This arbor holds a face mill in a CAT50 spindle to ASME B5.50: 7:24 taper 101.6 mm long, 69.85 mm at the gauge line, 98.43 mm flange ending 19.1 mm ahead of it, drive slots 25.9 mm wide with floors 35.3 and 37.7 mm from the axis, and a 1-8 UNC knob. The cutter's 25.4 H7 bore is 19 mm deep, and its edges, 50.8 mm ahead of its back face, must lie at least 70 mm from the flange and at most 115 mm from the gauge line. Measured from that back face, a central 1/2-20 screw reaches 3 mm behind, and two opposite keys, 9.53 mm wide and 17 to 24 mm from the axis, reach 13.3 mm behind, each on a radial M4 x 8 screw at 8.5 mm; the edges bring 200 N m and 5.4 kN sideways, amid coolant and frequent tool changes; 1,500 a year.

The taper and pilot must stay true through many tool changes, so I turn the arbor from 20MnCr5, carburise it and grind the fits. The shoulder sits 50.8 mm ahead of the gauge line, which puts the edges at 101.6 mm and 82.5 mm clear of the flange.

The neck is 49.5 mm across, enough to sink the keys below its surface. At its root, 5.4 kN × 82.5 mm over 11,900 mm³ gives 37 N/mm² before the fillet's effect; the pocketed section sees about the same.

The pilot is 25.39 mm in diameter and 17.5 mm long, so it stops 1.5 mm short of the bore's floor. A 2 mm relief at its foot lets the wheel run out. Key pockets are 9.55 mm wide, 0.02 mm over the keys, because their flanks carry torque.

One drive slot is 2.4 mm deeper than the other. A blind hole, 10 mm across and 14.5 mm deep, in the shallower slot's floor balances it.

The part in build123d (millimetres):

```python
"""Arbor. Z counts from the taper's small end toward the cutter: gauge line at 101.6, cutter's back face at 152.4."""

from math import radians, tan
from build123d import *

TAN30 = tan(radians(30))
EDGE = 0.4  # broken edges
FLOOR_R = 0.76  # at the floor of slots and key pockets
RELIEF_W, RELIEF_DEPTH, RELIEF_R, RELIEF_RAMP = 2, 0.3, 1, 0.7  # run-outs of ground faces
M4 = 4
M4_DRILL = 3.3
GAUGE_D, GAUGE_Z, TAPER = 69.85, 101.6, 7 / 24
TAIL_D, TAIL_CHAMFER, COLLAR_D = GAUGE_D - TAPER * GAUGE_Z, 1, 69.4
FLANGE_D, FLANGE_BACK, FLANGE_FRONT = 98.43, GAUGE_Z + 3.2, GAUGE_Z + 19.1
GROOVE_D, GROOVE_Z, GROOVE_ROOT = 91.3, GAUGE_Z + 11.1, 3.75  # the straight relief under the tool changer's 60 degree V
GAUGE_PIN_D, OVER_PINS = 7, 107.25  # the standard's size over two pins sets the flanks
GROOVE_APEX_D = OVER_PINS - 3 * GAUGE_PIN_D
GROOVE_KNEE_D, GROOVE_MOUTH = GROOVE_APEX_D + GROOVE_ROOT / TAN30, (FLANGE_D - GROOVE_APEX_D) * TAN30
SLOT_W, SLOT_CHAMFER = 25.9, 1.2
SLOT_LIP = (FLANGE_D**2 - SLOT_W**2) ** 0.5 / 2  # where a flank meets the rim
SLOT_FLOORS = {-1: 37.7, 1: 35.3}  # distance from the axis, by the sign of Y
BALANCE_D, BALANCE_MOUTH, BALANCE_DEPTH = 10, 12.4, 14.5  # blind hole that balances the deeper slot
KNOB_D = 25.4
KNOB_THREAD = 45
KNOB_DRILL, KNOB_DEPTH = 22.225, 56
KNOB_PILOT_D, KNOB_PILOT_L, KNOB_MOUTH = 26.2, 6, 29
NECK_D, NECK_FILLET, SHOULDER_Z = 49.5, 2.5, GAUGE_Z + 50.8
BORE_D = 25.4
PILOT_D, PILOT_L, PILOT_CHAMFER = BORE_D - 0.01, 17.5, 1  # h6
NOSE_Z = SHOULDER_Z + PILOT_L
NOSE_THREAD, NOSE_DRILL, NOSE_MOUTH = 28, 11.5, 14.5  # the tap drill runs right through
KEY_W = 9.53
KEY_FLOOR, KEY_DROP = 17, 8.5  # the screw lies KEY_DROP under the shoulder
KEY_POCKET_W, KEY_END_PLAY = KEY_W + 0.02, 0.2  # snug on the flanks, which carry the torque; free at the round end
KEY_TAP_DEPTH = 6.5
KEY_DRILL_DEPTH = 8
KEY_PLACES = [Rot(Z=a) * Plane.YZ.offset(KEY_FLOOR).location * Pos(0, SHOULDER_Z - KEY_DROP) for a in (180, 0)]
SCREW_D = 12.7


def drill_point(d):
    """Height of a 140 degree point."""
    return d / 2 * tan(radians(20))


def corners(sketch, *places):
    """The vertices of a sketch at these places."""
    return [sketch.vertices().sort_by_distance(p)[0] for p in places]


rim, root, neck, pilot = FLANGE_D / 2, GROOVE_D / 2, NECK_D / 2, PILOT_D / 2
shank = [(TAIL_D / 2, 0), (GAUGE_D / 2, GAUGE_Z), (COLLAR_D / 2, GAUGE_Z + RELIEF_RAMP), (COLLAR_D / 2, FLANGE_BACK)]
groove = [(rim, GROOVE_MOUTH / 2), (GROOVE_KNEE_D / 2, GROOVE_ROOT / 2), (root, GROOVE_ROOT / 2)]
flange = [(rim, FLANGE_BACK), *[(r, GROOVE_Z - half) for r, half in groove],
          *[(r, GROOVE_Z + half) for r, half in groove[::-1]], (rim, FLANGE_FRONT)]
nose = [(neck, FLANGE_FRONT), (neck, SHOULDER_Z), (pilot - RELIEF_DEPTH, SHOULDER_Z),
        (pilot - RELIEF_DEPTH, SHOULDER_Z + RELIEF_W - RELIEF_RAMP), (pilot, SHOULDER_Z + RELIEF_W), (pilot, NOSE_Z)]
screw_hole = [(NOSE_MOUTH / 2, NOSE_Z), (SCREW_D / 2, NOSE_Z - (NOSE_MOUTH - SCREW_D) / 2 / TAN30),
              (SCREW_D / 2, NOSE_Z - NOSE_THREAD), (NOSE_DRILL / 2, NOSE_Z - NOSE_THREAD),
              (NOSE_DRILL / 2, KNOB_DEPTH + drill_point(KNOB_DRILL - NOSE_DRILL))]
knob_hole = [(KNOB_DRILL / 2, KNOB_DEPTH), (KNOB_DRILL / 2, KNOB_THREAD), (KNOB_D / 2, KNOB_THREAD),
             (KNOB_D / 2, KNOB_PILOT_L), (KNOB_PILOT_D / 2, KNOB_PILOT_L),
             (KNOB_PILOT_D / 2, (KNOB_MOUTH - KNOB_PILOT_D) / 2 / TAN30), (KNOB_MOUTH / 2, 0)]
with BuildPart() as arbor:
    with BuildSketch(Plane.XZ) as section:
        Polygon(*shank, *flange, *nose, *screw_hole, *knob_hole, align=None)
        fillet(corners(section, (neck, FLANGE_FRONT)), NECK_FILLET)
        fillet(corners(section, (COLLAR_D / 2, FLANGE_BACK), (pilot - RELIEF_DEPTH, SHOULDER_Z)), RELIEF_R)
        chamfer(corners(section, (TAIL_D / 2, 0)), TAIL_CHAMFER)
        chamfer(corners(section, (pilot, NOSE_Z)), PILOT_CHAMFER)
        chamfer(corners(section, (rim, FLANGE_BACK), (rim, FLANGE_FRONT), (neck, SHOULDER_Z)), EDGE)
    revolve(axis=Axis.Z)

    # Drive slots, chamfered at the rim, and the balancing hole
    half, lip = SLOT_W / 2, SLOT_LIP - SLOT_CHAMFER
    for side, floor in SLOT_FLOORS.items():
        flank = [(half, floor), (half, lip), (half + rim - lip, rim)]
        with BuildSketch(Plane.XY.offset(GAUGE_Z)) as slot:
            Polygon(*[(side * x, side * y) for x, y in flank + [(-x, y) for x, y in flank[::-1]]], align=None)
            fillet(corners(slot, (half, side * floor), (-half, side * floor)), FLOOR_R)
        extrude(amount=FLANGE_FRONT - GAUGE_Z, mode=Mode.SUBTRACT)
    with Locations(Plane.XZ.offset(SLOT_FLOORS[-1]) * Pos(0, GROOVE_Z)):
        CounterSinkHole(BALANCE_D / 2, BALANCE_MOUTH / 2, BALANCE_DEPTH, 90)

    # Key pockets and their tapped holes
    for place in KEY_PLACES:
        with BuildSketch(Plane(place)):
            SlotCenterPoint((0, KEY_DROP), (0, -KEY_END_PLAY), KEY_POCKET_W)
        extrude(amount=neck - KEY_FLOOR, mode=Mode.SUBTRACT)
        floor = arbor.faces().filter_by(Axis.X).sort_by_distance(place.position)[0]
        fillet(floor.edges().sort_by(Axis.Z)[:-1], FLOOR_R)
        with Locations(place):
            Hole(M4 / 2, KEY_TAP_DEPTH)
            Hole(M4_DRILL / 2, KEY_DRILL_DEPTH)

result = arbor.part
```
